Two equal posts join the water-cooled base of a vacuum sensor head to the bridge above it, and also carry the signal's return current; at 200 heads a year that makes 400. Taking the base's top face as zero, each post enters a 5 mm hole 4 mm deep below it and holds the 6.8 mm thick bridge with its underside at 27.2 mm, in a 5 mm hole or slot, while a vented M3 screw comes down through a block on the bridge and ends at 27.8 mm. Each takes about 1 N·m of bending from the carousel's spring, the hanging weight and the pull on a crystal being changed, must stay within 5.5 mm of its own axis to clear a turning wheel, and sees 1e-7 mbar and a 130 °C bakeout.

Each post must set the bridge's height, carry 1 N·m and conduct, all within a narrow space. It is turned from 304L and vacuum brazed into the base, which gives a metal path for the current and needs no screw through the cooled face.

The shank is 7 mm across, with a shoulder at 27.2 mm for the bridge. A 9.2 mm foot, 8.5 mm tall, gives the braze a wider face and sets the post square. Both spigots are 4.96 mm for the 5 mm holes. The lower one is 3.5 mm long, so the foot seats before the spigot touches bottom. The upper one is 6.5 mm long and ends 0.3 mm below the bridge's top, so the screw clamps the block to the bridge and not to the post.

The M3 thread is 7 mm deep and takes 5.9 mm of screw. The bored spigot is the weakest section: 1,000 N·mm / 10.4 mm³ is 96 MPa, even with no help from the shoulder, which softened 304L bears.

CAD program (build123d, mm):

```python
"""Post."""

from build123d import *

PITCH = {2: 0.4, 3: 0.5}
M3_BLIND = (7, 8.5)
EDGE, PLAY = 0.3, 0.04
BASE_T = 8.5
POST_D, SPIGOT_D, SPIGOT_DOWN, SPIGOT_UP = 7, 5, 3.5, 6.5
FOOT_D, FOOT_H = 9.2, 8.5
BRIDGE_Z = 35.7


def rod(d, z0, z1, mode=Mode.ADD):
    with Locations((0, 0, (z0 + z1) / 2)):
        Cylinder(d / 2, z1 - z0, mode=mode)


def bore(d, z0, z1, places=((0, 0),)):
    with Locations(*places):
        rod(d, z0, z1, Mode.SUBTRACT)


def blind_thread(d, depths, mouth, places=((0, 0),)):
    bore(d, mouth - depths[0], mouth + 1, places)
    bore(d - PITCH[d], mouth - depths[1], mouth, places)


def bevel(part, size, *rims):
    """Chamfers the round edges given as (diameter, z)."""
    circles = part.edges().filter_by(GeomType.CIRCLE)
    chamfer([e for e in circles for d, z in rims if abs(e.radius - d / 2) + abs(e.arc_center.Z - z) < 1e-4], size)


spigot, shoulder = SPIGOT_D - PLAY, BRIDGE_Z - BASE_T
top = shoulder + SPIGOT_UP
with BuildPart() as post:
    rod(spigot, -SPIGOT_DOWN, top)
    rod(POST_D, 0, shoulder)
    rod(FOOT_D, 0, FOOT_H)
    bevel(post, EDGE, (spigot, -SPIGOT_DOWN), (spigot, top), (FOOT_D, FOOT_H))
    blind_thread(3, M3_BLIND, top)

result = post.part
```
